The left and right arms of a heavy drone plug into opposite ends of one member across its fuselage. That member is yours; we need 100 a year.

Datum: its middle. Each arm brings a 30 f7 aluminium spigot, 60 long, that stops with its shoulder 265 out. Crews pull the arms out daily, with grit about. The member must end 261 out, against a fairing whose 4 mm lug, at the bottom, takes its direction from you. Two frame blocks with 32.1 mm bores hold it at 98 each side, each by a bond and a 2 mm pin that enters from the front on the right and from behind on the left. A connector's flange, 29.8 across, rests 199 out. Behind it sits a ring of 28.8 that is bonded and pinned at 196.5, from the same side as the block. From each connector three leads must leave forward through a bush, 8 mm inside and 10 outside, before they reach the blocks.

Each rotor lifts up to 81 N, 845 from the middle.

With both rotors at full thrust, the middle carries 81 x (845 - 98) = 60.5 N·m. One continuous tube lets the two sides balance, so the blocks only pass on the lift.

I turn it from 6061-T6 tube: 522 long, 32 outside, with a 29 mm bore. That gives 60,500 / 1,047 = 58 MPa in the middle. Each end is bored out for 62 mm to take the spigot, and the step left at the bottom seats the connector. The thinnest loaded section is there, just past the spigot's end: 51,800 / 724 = 72 MPa, far under yield.

The sockets are cut to 30.025 and hard anodised. The coating closes them to size and keeps aluminium from galling on aluminium. A 0.4 mm lead-in helps the spigot enter.

The 10 mm lead holes, 128 out, and the 2 mm pin holes lie on the neutral axis, where bending stress is least. A half-round notch under each mouth takes the fairing's lug.

CAD program (build123d, mm):

```python
"""Cross tube. One tube takes both side arms and carries their moment across the fuselage.

The finished part lies along z: the right arm's mouth is at z = 0 and the middle at z = -261, x points forward and y up.
Its holes are first placed in the aircraft's frame, where the nose points to -x and z is up.
"""

from build123d import *

ARM_Z = 481  # the plane of the arm roots
SIDE_JOINT, DIAGONAL_JOINT = 265, 378  # from the centre to the face where an arm plugs in
ARMS = [
    ("front left", 210, DIAGONAL_JOINT, 1, 44),
    ("front right", 150, DIAGONAL_JOINT, -1, -14),
    ("rear left", 330, DIAGONAL_JOINT, 1, 17),
    ("rear right", 30, DIAGONAL_JOINT, -1, -5),
    ("left", 270, SIDE_JOINT, -1, 46),
    ("right", 90, SIDE_JOINT, 1, -51),
]
SPRING_PIN_D = 2
STUB_LUG_D = 4
TUBE_D, TUBE_BORE, SOCKET_BORE, SOCKET_DEEP, SOCKET_LEAD_IN = 32, 29, 30, 62, 0.4  # the outside is turned to 32 h8, the socket is 30 H8
SOCKET_CUT = SOCKET_BORE + 0.025  # the socket is not masked: its hard anodising closes it to size, and keeps the spigot from galling
RECEPTACLE_SEAT_L = 5
SOCKET_IN = 4
CROSS_HOLE_Y, CROSS_HOLE_D = 128, 10  # the side arms' leads leave forward through nylon bushes, on the tube's neutral axis
SIDE_BLOCK_R = 98
SIDES = (-1, 1)


def facing(point, normal, x_dir=None):
    return Plane(point, x_dir=x_dir, z_dir=normal).location


def turned(*profile):
    """A solid of revolution about z from points (radius, z)."""
    with BuildPart() as solid:
        with BuildSketch(Plane.XZ):
            Polygon(*profile, align=None)
        revolve()
    return solid.part


def on_arm(azimuth, out=0):
    """An arm's frame: x outward, from a point so far out on the plane of the roots."""
    return Location((0, 0, ARM_Z), (0, 0, azimuth)) * Pos(out, 0, 0)


def drills(holes, deep, above=0.0):
    return [Solid.make_cylinder(d / 2, deep + above, Plane(at).offset(-deep)) for at, d in holes]


def bored_tube(length, both_ends):
    """A socket tube along z, its mouth at z = 0."""
    r, bore, seat = TUBE_D / 2, TUBE_BORE / 2, SOCKET_CUT / 2
    mouth = [(bore, -SOCKET_DEEP), (seat, -SOCKET_DEEP), (seat, -SOCKET_LEAD_IN), (seat + SOCKET_LEAD_IN, 0), (r, 0)]
    far = [(x, -length - z) for x, z in reversed(mouth)] if both_ends else [(r, -length), (bore, -length)]
    return turned(*mouth, *far)


CROSS_L = 2 * (SIDE_JOINT - SOCKET_IN)
RECEPTACLE_AT = SOCKET_IN + SOCKET_DEEP  # the step in the tube, from the joint's face


def socket_holes(to_block):
    """The holes at a socket, in its joint's frame: the notch for the stub's lug, and on the neutral axis those for the pins of receptacle seat and block."""
    pins = [(facing((-x, TUBE_D / 2, 0), (0, 1, 0)), SPRING_PIN_D) for x in (RECEPTACLE_AT + RECEPTACLE_SEAT_L / 2, to_block)]
    return [(facing((-SOCKET_IN, 0, -TUBE_D / 2), (0, 0, -1)), STUB_LUG_D + 0.2), *pins]


CROSS_AT = on_arm(90, SIDE_JOINT - SOCKET_IN) * Plane.YZ.location
CROSS_OUTLETS = [facing((-TUBE_D / 2, side * CROSS_HOLE_Y, ARM_Z), (-1, 0, 0)) for side in SIDES]


def cross_tube_holes():
    holes = [(on_arm(azimuth, joint) * at, d) for _, azimuth, joint, *_ in ARMS[4:] for at, d in socket_holes(SIDE_JOINT - SIDE_BLOCK_R)]
    holes += [(at, CROSS_HOLE_D) for at in CROSS_OUTLETS]
    return [(CROSS_AT.inverse() * at, d) for at, d in holes]


with BuildPart() as tube:
    add(bored_tube(CROSS_L, True))
    add(drills(cross_tube_holes(), TUBE_D / 4, 1), mode=Mode.SUBTRACT)

result = tube.part
```
